An electric cylinder has its motor beside its lead screw, 34 mm between axes, and a pair of these gears joins them at equal speed. Both shafts are 10 mm and have a 4 mm cross hole. On the screw the gear lies between two needle thrust bearings 15.75 mm apart, the lower one with a 24 mm washer, and the cross hole is 4 mm above that washer. The screw's collar rests on the gear's upper face and pushes down with up to 5.7 kN; in pull, with up to the same force, the gear holds the screw back. Torque reaches 8.7 N·m. Each gear turns in a greased pocket 37.5 mm across. A robot has two cylinders, so 120 gears are needed a year.

The gear is also part of the thrust path, so its length matters as much as its teeth. At 15.5 mm it leaves 0.25 mm of end play between the bearings.

Equal speed at 34 mm centres gives 34 teeth of module 1. The tip is 36 mm, 0.75 mm clear of the pocket. With a face of 8 mm, the tooth force of 8.7 / 0.017 = 512 N bends the root with about 512 / (8 × 0.37) = 173 MPa, which suits 42CrMo4.

Below the teeth a 24 mm hub matches the thrust washer and spreads 5.7 kN to about 17 MPa. A 4 mm hole through the hub takes a spring pin. It carries the torque and, in pull, the 5.7 kN, so there is no keyway to cut. The blank is turned from bar and then hobbed, and one gear serves both shafts.

CAD program (build123d, mm):

```python
"""Cylinder gear."""

import math
from build123d import *

LEAD_IN = 0.5


def polar(r, degrees, x=0, y=0):
    return x + r * math.cos(math.radians(degrees)), y + r * math.sin(math.radians(degrees))


gear_teeth = 34
gear_z = (19, 34.5)
gear_face = 8
gear_pin_z = 23


def disc(d, at=(0, 0)):
    return Face(Wire.make_circle(d / 2, Plane(origin=at)))


def pad(sketch, z0, z1, plane=Plane.XY, mode=Mode.ADD):
    """Extrudes a sketch, or several, from z0 to z1 above the plane."""
    faces = [plane.offset(z0) * face for face in (sketch if isinstance(sketch, list) else [sketch])]
    extrude(faces, amount=z1 - z0, dir=plane.z_dir, mode=mode)


def pocket(sketch, z0, z1, plane=Plane.XY):
    pad(sketch, z0, z1, plane, Mode.SUBTRACT)


def lathe_points(profile):
    """A turned outline of (diameter, z) or (diameter, z, chamfer) as plain (radius, z) corners."""
    points, out = [Vector(p[0] / 2, p[1]) for p in profile], []
    for k, (p, at) in enumerate(zip(profile, points)):
        neighbours = (points[k - 1], points[(k + 1) % len(points)])
        out += [at + (n - at).normalized() * p[2] for n in neighbours] if len(p) > 2 else [at]
    return [(round(p.X, 4), round(p.Y, 4)) for p in out]


def turn(profile, plane=Plane.XY, points=((0, 0),), mode=Mode.ADD):
    """Revolves a turned outline about the plane's normal, at each point."""
    section = Face(Wire.make_polygon([(r, 0, z) for r, z in lathe_points(profile)]))
    solid = Solid.revolve(section, 360, Axis.Z)
    add([plane.location * Pos(*p) * solid for p in points], mode=mode)


def sleeve(bore, d, z0, z1):
    return [(bore, z0), (d, z0), (d, z1), (bore, z1)]


def drill(plane, points, d, depth):
    turn(sleeve(0, d, -depth, 0), plane, points, Mode.SUBTRACT)


def gear(module, teeth, backlash=0.1, helix=0, addendum=1):
    """The section of an involute wheel of 20 degrees, with a tooth on +X."""
    stretch = 1 / math.cos(math.radians(helix))
    r, pressure = module * stretch * teeth / 2, math.atan(math.tan(math.radians(20)) * stretch)
    base, tip, root = r * math.cos(pressure), r + addendum * module, r - 1.25 * module

    def half(radius):
        t = math.acos(min(base / radius, 1))
        return math.degrees(math.pi / 2 / teeth - backlash / 2 / r + math.tan(pressure) - pressure - math.tan(t) + t)

    edges, step, radii = [], 360 / teeth, (root, (root + tip) / 2, tip)
    for a in (k * step for k in range(teeth)):
        edges += [Edge.make_three_point_arc(*(polar(q, a - half(q)) for q in radii)),
                  Edge.make_three_point_arc(polar(tip, a - half(tip)), polar(tip, a), polar(tip, a + half(tip))),
                  Edge.make_three_point_arc(*(polar(q, a + half(q)) for q in radii[::-1])),
                  Edge.make_line(polar(root, a + half(root)), polar(root, a + step - half(root)))]
    return Face(Wire(edges))


gear_l = gear_z[1] - gear_z[0]
gear_profile = [(10, 0, 0.3), (24, 0, LEAD_IN), (24, gear_l - gear_face), (gear_teeth + 2, gear_l - gear_face), (gear_teeth + 2, gear_l), (10, gear_l, 0.3)]

with BuildPart() as p:
    turn(gear_profile)
    pocket(disc(gear_teeth + 4) - gear(1, gear_teeth), gear_l - gear_face, gear_l)
    drill(Plane.YZ.offset(12), [(0, gear_pin_z - gear_z[0])], 4, 24)

result = p.part
```
